A drone's satellite receiver, with a compass inside, sits on two posts above the other electronics. It needs a conducting surface under it that keeps their radio noise out and also holds it up.

From the receiver's axis, the posts have M3 threads in their top faces at x ±28, y 0. The receiver is 44 mm across and weighs 30 g. It has M3 threads in its base at x 0, y ±14, and is screwed on from below. Its surroundings must not disturb the compass.

The whole unit stands under a removable dome, whose opening is lowered over it. The opening's nearest edge is 42 mm from the axis. Under the dome it is dry. Make 50 a year, and keep them light.

The part has to conduct but must not be magnetic, which makes it aluminium: a plain disc of 1 mm 5052-H32, laser-cut and deburred.

At 68 mm across it reaches 12 mm beyond the receiver all round, and the edge of the dome's opening still passes it with 8 mm to spare. The posts' screws then sit 6 mm in from the rim, outside the receiver, where a driver reaches them from above.

The receiver weighs 0.3 N, about 1 N in a 3 g manoeuvre, so 1 mm is ample between posts 56 mm apart. The disc weighs about 10 g. Two 3.4 mm holes take the post screws and two more the receiver's, so receiver and disc are joined on the bench and go in as one.

The model, in FreeCAD:

```python
"""Ground plane."""

import FreeCAD as App
import Part
from FreeCAD import Vector

CLEAR = {2: 2.4, 3: 3.4, 4: 4.5, 6: 6.6}
GNSS_POSTS = [(-28, 0), (28, 0)]
GNSS_SCREWS = [(0, -14), (0, 14)]
GROUND_PLANE_D = 68
GROUND_PLANE_T = 1


def bosses(points, d, low, high):
    return [Part.makeCylinder(d / 2, high - low, Vector(x, y, low)) for x, y in points]


def holes(shape, points, d, low, high):
    return shape.cut(bosses(points, d, low, high))


def disc(d, low, high):
    return bosses([(0, 0)], d, low, high)[0]


plate = disc(GROUND_PLANE_D, 0, GROUND_PLANE_T)
plate = holes(plate, GNSS_POSTS + GNSS_SCREWS, CLEAR[3], 0, GROUND_PLANE_T)

result = plate
Part.show(result)
```
